A toothed plate hooks a carriage to its pulling chain. It stands off from the carriage's back plate, and this piece fills the gap so that the bolts can clamp it.

- Gap between the two faces: 12 mm.
- Two M8 bolts pass through, 60 mm apart on a level line. Datum: midway between them.
- The chain runs above and overhangs the gap. Its plates come down to 16.8 mm above the bolts' line.
- The back plate ends 14 mm below that line and is 112 mm wide.
- The bolts clamp the stack against a chain pull of up to 5.5 kN, parallel to the bolts' line and 25 mm above it.
- 24 pieces a year, in a dry, dusty hall.

The pull has to be carried by friction under the bolts, so the packer should be solid and flat, not a pair of loose sleeves that could let the bolts bend. One plate also goes in as a single piece.

With ordinary bolts of class 8.8 that friction falls short. At 5.5 kN each bolt takes half the pull, 2.75 kN, and 5.5 × 25 / 60 = 2.3 kN across it from the lever, together 3.6 kN. Clamping with some 17 kN at a friction of 0.15, it holds only 2.6 kN, so the stack slips at a pull of about 4 kN and the bolts bend. So the carriage's designer is asked for M8 x 40 cap screws of class 12.9, fully tightened: some 29 kN each, which holds 4.3 kN. They pass the same holes. The designer is also asked to keep paint off the back plate where the packer and the screws' heads bear, and to have all clamped faces wiped free of oil before assembly. The model below shows only the packer and its holes, and no screws.

Its thickness is the gap, 12 mm. It is 28 mm high, 14 mm either side of the bolts: flush with the back plate's end below, and nearly 3 mm under the chain above. A length of 90 mm leaves 15 mm beyond each bolt and stays within the back plate.

The holes are 9 mm, clear for M8. It sees pressure and slight shear, so S235 will do. It is laser-cut with 4 mm corners, drilled, tumbled and washed free of grease. It stays bare: the hall is dry, and a zinc coat could grip less than the 0.15 counted on.

The model, in CadQuery:

```python
"""Dog packer."""

import cadquery as cq

DOG_BOLTS = (-30, 30)  # M8, class 12.9: the friction under them carries the chain's pull
DOG_PACKER_L = 90
DOG_PACKER_T = 12
DOG_PACKER_H = 28

corner = 4

result = (
    cq.Workplane("XY")
    .box(DOG_PACKER_L, DOG_PACKER_H, DOG_PACKER_T)
    .edges("|Z")
    .fillet(corner)
    .faces(">Z")
    .workplane(origin=(0, 0, 0))
    .pushPoints([(x, 0) for x in DOG_BOLTS])
    .hole(9)
)
```
